The inner arm of a folding drone joins the body to the fold, and carries the rotor's leads inside. Measure from its inner end.

Both ends sit in plastic sockets, eight-sided and 38.1 mm across flats, with corners rounded 7 mm. The body's socket covers the first 58.8 mm, the fold's covers 154 to 218 mm, and both have a stop at the bottom, 218 mm apart. M3 screws come through the sockets' walls: from above at 12 and 36 mm, and from all four main sides at 167 and 198 mm. There is no reaching inside with a nut.

Full thrust is 157 N, acting 533 mm beyond the body socket's mouth. Inside, two 4.5 mm leads and a 2.4 mm one lie in loose turns 23 mm across, and a rubber bung 28.3 mm across reaches 3 mm into the inner end. Water will get in and has to get out. 8,000 a year.

An eight-sided tube with threads in its walls is a natural extrusion: 6063-T6, sawn to 218 mm, since 8,000 a year carry a die of their own.

The wall is 1.5 mm, too thin for an M3 thread. So four of the flats have a land inside, which brings the metal to 4.5 mm under the screws. Opposite lands are 29 mm apart, which clears the bung and the loose leads.

The sockets leave only 0.1 mm, closer than I trust an extrusion to hold. The section is therefore drawn 38.4 mm across flats, and the ends are milled to 38 over 60 and 65 mm, just past each socket's mouth.

At the body socket the load is 157 N x 0.533 m = 84 N m. Even without the lands the milled section has about 1,540 mm³, so the stress is at most 55 MPa, a third of the alloy's yield. Two 2.5 mm holes in the underside, 79 mm along, drain the tube between the sockets. Black anodising protects it.

CAD program (FreeCAD, mm):

```python
"""Inner tube."""

import math

import FreeCAD as App
import Part
from FreeCAD import Vector

BODY_HALF = [(60, -173), (144, -89), (126, 0), (144, 89), (60, 173)]
NOSE_Y = BODY_HALF[0][1]
ARM_FACE = (BODY_HALF[0][0] - NOSE_Y) / math.sqrt(2)
SPIGOT_LENGTH = 10
SOCKET_SCREWS = (128, 152)
WEEP_D = 2.5
INNER_TUBE_X, INNER_TUBE_LENGTH, INNER_AF, INNER_CORNER_R, INNER_WALL = 116, 218, 38, 7, 1.5
INNER_STOCK, INNER_RUN_OUT = 0.2, 1  # the extrusion is so much larger on each side; its ends are milled to size, a little further than the sockets reach
INNER_PAD, INNER_PAD_WIDTH = 4.5, 6  # screw lands inside the four flats
TUBE_WEEPS = [(195, -5), (195, 5)]
HINGE_X = 338
ROOT_LENGTH = 68
ROOT_SCREWS = (-55, -24)


def sin(degrees):
    return math.sin(math.radians(degrees))


def cos(degrees):
    return math.cos(math.radians(degrees))


def post(x, y, r, z0, z1):
    """A round of radius r from z0 to z1."""
    return Part.makeCylinder(r, abs(z1 - z0), Vector(x, y, z0), Vector(0, 0, z1 - z0))


def octagon(across_flats, x0, x1):
    """The inner tube's section along x, from x0 to x1."""
    r = INNER_CORNER_R + (across_flats - INNER_AF) / 2
    to_centre = (across_flats / 2 - r) / cos(22.5)
    corners = []
    for i in range(8):
        a = 22.5 + 45 * i
        centre = Vector(x0, to_centre * cos(a), to_centre * sin(a))
        corners.append([centre + Vector(0, r * cos(b), r * sin(b)) for b in (a - 22.5, a, a + 22.5)])
    edges = []
    for i, corner in enumerate(corners):
        edges.append(Part.Arc(*corner).toShape())
        edges.append(Part.LineSegment(corner[2], corners[(i + 1) % 8][0]).toShape())
    return Part.Face(Part.Wire(edges)).extrude(Vector(x1 - x0, 0, 0))


SOCKET_MOUTH, ROOT_SEAT = ARM_FACE + SPIGOT_LENGTH, INNER_TUBE_X + INNER_TUBE_LENGTH - HINGE_X
INNER_ENDS = (round(SOCKET_MOUTH - INNER_TUBE_X) + INNER_RUN_OUT, ROOT_LENGTH + ROOT_SEAT + INNER_RUN_OUT)  # the milled lengths, at the body and at the hinge


def inner_tube_bore():
    """The inside of the extrusion: eight sides, four of them with a land for screws."""
    flat, land, half = INNER_AF / 2 + INNER_STOCK - INNER_WALL, INNER_AF / 2 - INNER_PAD, INNER_PAD_WIDTH / 2
    quarter = [(land, -half), (land, half), (flat, half + 0.5), (flat, 5.6), (flat - 1.2, 8.3), (8.3, flat - 1.2), (5.6, flat), (half + 0.5, flat)]
    return [Vector(0, x * cos(a) - y * sin(a), x * sin(a) + y * cos(a)) for a in (0, 90, 180, 270) for x, y in quarter]


def inner_tube_holes():
    """Place along the tube and angle from the top, for each M3."""
    return [*((x - INNER_TUBE_X, 0) for x in SOCKET_SCREWS), *((HINGE_X + x - INNER_TUBE_X, angle) for x in ROOT_SCREWS for angle in (0, 90, 180, 270))]


tube = octagon(INNER_AF, 0, INNER_TUBE_LENGTH)
tube = tube.fuse(octagon(INNER_AF + 2 * INNER_STOCK, INNER_ENDS[0], INNER_TUBE_LENGTH - INNER_ENDS[1])).removeSplitter()

bore = inner_tube_bore()
tube = tube.cut(Part.Face(Part.makePolygon(bore + bore[:1])).extrude(Vector(INNER_TUBE_LENGTH, 0, 0)))

holes = [post(x, 0, 1.5, 10, INNER_AF).rotated(Vector(0, 0, 0), Vector(1, 0, 0), angle) for x, angle in inner_tube_holes()]
weeps = [post(x - INNER_TUBE_X, y, WEEP_D / 2, -10, -INNER_AF) for x, y in TUBE_WEEPS]
tube = tube.cut(holes + weeps)

result = tube
Part.show(result)
```
